- Decorative bright red frame round the top panel of a toy quadcopter.
- Below it: a shell pocket 12.0 x 30.7 mm, its floor 2.0 mm under the outer surface, which curves R15.5 across and R80 along, with its crest at y -13.5.
- On top of it: a panel 10.3 x 29.0 mm and 1.0 mm thick, flush with that surface.
- Four 1.4 mm pegs of the panel pass through at x ±3.9, y -6.3 and 7.2, measured from the aircraft's centre with y toward the tail. The pocket runs from y -15.85 to 14.85. Its corners are R4.25 at the nose end and R5.05 at the tail end; the panel's are R3.4 and R4.2.
- A button with a 7.7 mm flange moves up and down through it at y -10.6.
- Air must pass at eleven 2.3 x 1.8 mm vents: x ±3.2 at y -3.8, 0.6, 5.0 and 9.4; x 0 at y 2.8, 7.2 and 11.6.
- It carries only the panel's clamping. Make 200,000 a year.

Only a thin line of this part is seen, but a separate piece lets me colour that line without masking the panel. ABS moulds well and takes paint, so it is moulded and then painted metallic red.

It is a shallow tray, 11.8 x 30.5 mm, with 0.1 mm of play a side in the pocket. The floor is 1.0 mm thick and fills the space between shell and panel, so the panel traps it and it needs no fastening of its own. The rim is 0.65 mm wide and ends 0.35 mm below the panel's surface.

The peg holes are 1.65 mm, so the pegs pass freely and the pocket locates the tray. The button's hole is 8.2 mm, so the flange moves freely. The vents are cut through the floor in line with those above.

The model, in CadQuery:

```python
"""Panel bezel, in its place on the aircraft: x and y from the aircraft's centre, z up from the ground under its feet."""

import math
import cadquery as cq

SEAM = 16.2  # the level joint between the shells
PLAY = 0.1  # a side, between moulded pieces
RIDGE_PEAK_Y = -13.5
CROWN_TOP, CROWN_ALONG, CROWN_ACROSS = 28.9, 80, 15.5
PANEL_HALF, PANEL_FRONT, PANEL_REAR, PANEL_CORNERS = 5.15, -15.0, 14.0, (3.4, 4.2)
BEZEL_W, LAYER = 0.75, 1.0
VENT_X, VENT_Y, VENT_PITCH, VENT_SIZE = 3.2, -3.8, 4.4, (2.3, 1.8)
VENTS = [(s * VENT_X, VENT_Y + k * VENT_PITCH) for s in (1, -1) for k in range(4)] + [(0, VENT_Y + (k + 1.5) * VENT_PITCH) for k in range(3)]
PEGS = [(s * 3.9, y) for s in (1, -1) for y in (-6.3, 7.2)]
PEG_D = 1.4
BUTTON_Y = -10.6
BUTTON_FLANGE = 7.7


def crown_z(x, y, depth):
    across = CROWN_ALONG - CROWN_ACROSS + math.sqrt((CROWN_ACROSS - depth) ** 2 - x * x)
    return CROWN_TOP - CROWN_ALONG + math.sqrt(across ** 2 - (y - RIDGE_PEAK_Y) ** 2)


def crown(depth):
    """All that lies under the top panel's curve, depth further in."""
    sections = []
    for y in range(-20, 21, 10):
        arc = [(x, crown_z(x, y, depth)) for x in (-9, -4.5, 0, 4.5, 9)]
        section = (
            cq.Workplane("XZ", origin=(0, y, 0))
            .moveTo(*arc[0])
            .spline(arc[1:], includeCurrent=True)
            .lineTo(9, SEAM - 6)
            .lineTo(-9, SEAM - 6)
            .close()
        )
        sections.append(section.val())
    return cq.Workplane(obj=cq.Solid.makeLoft(sections))


def panel_prism(grow):
    return (
        cq.Workplane("XY", origin=(0, 0, SEAM + 2))
        .center(0, (PANEL_FRONT + PANEL_REAR) / 2)
        .rect(2 * (PANEL_HALF + grow), PANEL_REAR - PANEL_FRONT + 2 * grow)
        .extrude(14)
        .edges("|Z").edges("<Y").fillet(PANEL_CORNERS[0] + grow)
        .edges("|Z").edges(">Y").fillet(PANEL_CORNERS[1] + grow)
    )


def panel_holes(button_d, peg_d):
    """The vents and the button's hole, which go through panel, bezel and shell alike."""
    return (
        cq.Workplane("XY", origin=(0, 0, SEAM + 2))
        .pushPoints(VENTS).slot2D(*VENT_SIZE, angle=90)
        .pushPoints([(0, BUTTON_Y)]).circle(button_d / 2)
        .pushPoints(PEGS).circle(peg_d / 2)
        .extrude(14)
    )


bezel = (
    panel_prism(BEZEL_W)
    .intersect(crown(0.35))
    .cut(crown(2 * LAYER))
    .cut(panel_prism(PLAY).cut(crown(LAYER)))
    .cut(panel_holes(BUTTON_FLANGE + 0.5, PEG_D + 0.25))
)

result = bezel
```
